- Needed: 60,000 a year, to close the greased gear case that drives a robot vacuum's brush, among hair and dust.
- Datum: motor axis x = y = 0, motor face z = 0; the gear train runs along −x; mm.
- Case rim at z 10.7: tangents round radius 15.1 at x 0, 13.5 at −27.8 and 10.5 at −45.2. Screw bosses for 2.2 mm screws at (10.5, 0) and (−42.2, −12.5).
- Gears reach z 12.2.
- Two 2 mm steel pins at x −14 and −27.8 end at z 14.4 and need support there. The idler's pin loads this end with up to 11 N.
- Output shaft at x −45.2: a 684 ball bearing, 4 x 9 x 4, from z 12.5 to 16.5, about 5 N.
- The pinion is pressed on the motor shaft, ends at z 6.6 and must not creep off. The shaft ends at z 7.

Three shafts end in this cover, so I want all their seats in one moulding and on one side of the tool. PC-ABS keeps its size well enough for that.

The roof is 2 mm thick, with its inside at z 12.5, just clear of the gears. Each pin enters a 2.06 mm hole for 1.9 mm. At 11 N that is 11 / (2 x 1.9) = 3 MPa on the plastic. A shoulder with a 1.4 mm hole stops the pin with 0.1 mm of end play.

The bearing sits in a closed cup, which keeps grease in and hair out. Its bore is 8.92 mm, a 0.08 mm press, over the last 2.9 mm only; a wider mouth leads the bearing in.

A stud hangs over the motor shaft and ends 0.9 mm from the pinion. If the pinion creeps, it meets the stud while still in mesh. The screw heads are sunk into the roof.

The model, in FreeCAD:

```python
"""Brush gear cover."""

import FreeCAD as App
import Part
from FreeCAD import Vector
from math import radians, sqrt, tan

DRAFT = 1
CLEAR_S = 2.4
PINION, FIRST_WHEEL = (0.5, 12, 0.3), (0.5, 44, -0.3)
FIRST_PINION = (0.6, 12, 0.3)
IDLER, ROLLER_WHEEL = (0.6, 34, -0.3), (0.6, 24, 0.3)
PIN_L = 14
PIN_FOOT = 0.4
CASE_SPLIT = 10.7
CASE_ROOF = 12.5
CASE_WIDTH = 14.5
NOSE_R = 15.2


def centres(a, b):
    return a[0] * (a[1] + b[1]) / 2


FIRST_AT = centres(PINION, FIRST_WHEEL)
IDLER_AT = FIRST_AT + centres(FIRST_PINION, IDLER)
ROLLER_AT = IDLER_AT + centres(IDLER, ROLLER_WHEEL)
END_BEARING = CASE_ROOF
BEARING_W = 4
BRUSH_CASE_SCREWS = [(10.5, 0), (-ROLLER_AT + 3, -12.5)]


def turned(*profile, at=((0, 0),)):
    """Revolves a profile of (radius, z) about z, with a copy at each point."""
    points = [Vector(r, 0, z) for r, z in profile]
    face = Part.Face(Part.makePolygon(points + points[:1]))
    solid = face.revolve(Vector(0, 0, 0), Vector(0, 0, 1), 360)
    return [solid.translated(Vector(x, y, 0)) for x, y in at]


def rod(d, z0, z1, *points, angle=0):
    """Round rods from z0, where the diameter holds, to z1. They taper by the angle on the way."""
    height = abs(z1 - z0)
    way = Vector(0, 0, 1 if z1 > z0 else -1)
    solids = []
    for x, y in points:
        foot = Vector(x, y, z0)
        if angle:
            solids.append(Part.makeCone(d / 2, d / 2 - height * tan(radians(angle)), height, foot, way))
        else:
            solids.append(Part.makeCylinder(d / 2, height, foot, way))
    return solids


def tangent(xa, ra, xb, rb, z):
    """The upper tangent between two circles on the x axis, b to the left of a."""
    c = (ra - rb) / (xa - xb)
    s = sqrt(1 - c * c)
    return Vector(xa - c * ra, s * ra, z), Vector(xb - c * rb, s * rb, z)


def brush_drive_shape(inset, z):
    """Three circles and the tangents between them."""
    nose, idler, roller = NOSE_R - inset, 13.6 - inset, 10.6 - inset
    p0, p1 = tangent(0, nose, -IDLER_AT, idler, z)
    p2, p3 = tangent(-IDLER_AT, idler, -ROLLER_AT, roller, z)
    centre = Vector(-IDLER_AT, 0, z)
    mid = centre + ((p1 - centre) + (p2 - centre)).normalize() * idler
    q0, q1, q2, q3, low_mid = [Vector(p.x, -p.y, z) for p in (p0, p1, p2, p3, mid)]
    curves = [
        Part.Arc(q0, Vector(nose, 0, z), p0),
        Part.LineSegment(p0, p1),
        Part.Arc(p1, mid, p2),
        Part.LineSegment(p2, p3),
        Part.Arc(p3, Vector(-ROLLER_AT - roller, 0, z), q3),
        Part.LineSegment(q3, q2),
        Part.Arc(q2, low_mid, q1),
        Part.LineSegment(q1, q0),
    ]
    return Part.Wire([c.toShape() for c in curves])


screws = BRUSH_CASE_SCREWS
seats = [(-FIRST_AT, 0), (-IDLER_AT, 0)]
at, end = [(-ROLLER_AT, 0)], END_BEARING + BEARING_W

taper = (CASE_WIDTH - CASE_SPLIT) * tan(radians(2))
cover = Part.makeLoft([brush_drive_shape(0.11, CASE_SPLIT), brush_drive_shape(0.11 + taper, CASE_WIDTH)], True, True)
cover = cover.fuse(rod(6.38, CASE_SPLIT, CASE_WIDTH, *screws, angle=2)).removeSplitter()
cover = cover.fuse(rod(5, CASE_WIDTH, CASE_WIDTH + 0.6, *seats, angle=10))

pocket = Part.Face(brush_drive_shape(1.7, CASE_SPLIT)).extrude(Vector(0, 0, CASE_ROOF - CASE_SPLIT))
pocket = pocket.cut(rod(6.2, CASE_SPLIT, CASE_ROOF, *screws))
cover = cover.cut(pocket)

cover = cover.fuse(rod(3.4, CASE_ROOF + 0.5, 7.5, (0, 0), angle=DRAFT))  # keeps the pinion on the motor's shaft
cover = cover.cut(rod(2.06, 11, PIN_FOOT + PIN_L + 0.1, *seats))
cover = cover.cut(rod(1.4, 11, 16, *seats))
cover = cover.cut(turned((0, 10), (CLEAR_S / 2, 10), (CLEAR_S / 2, CASE_ROOF), (2.2, CASE_ROOF), (2.25, 15), (0, 15), at=screws))

cover = cover.fuse(turned((0, CASE_WIDTH - 1), (6.3, CASE_WIDTH - 1), (6.2, end + 1.8), (0, end + 1.8), at=at))
cover = cover.cut(turned((0, 12), (4.8, 12), (4.6, END_BEARING + 0.4), (4.46, end - 2.9), (4.46, end), (3.7, end), (3.7, end + 0.4), (0, end + 0.4), at=at))  # seat for the 684 bearing, 0.08 tight

result = cover.removeSplitter()
Part.show(result)
```
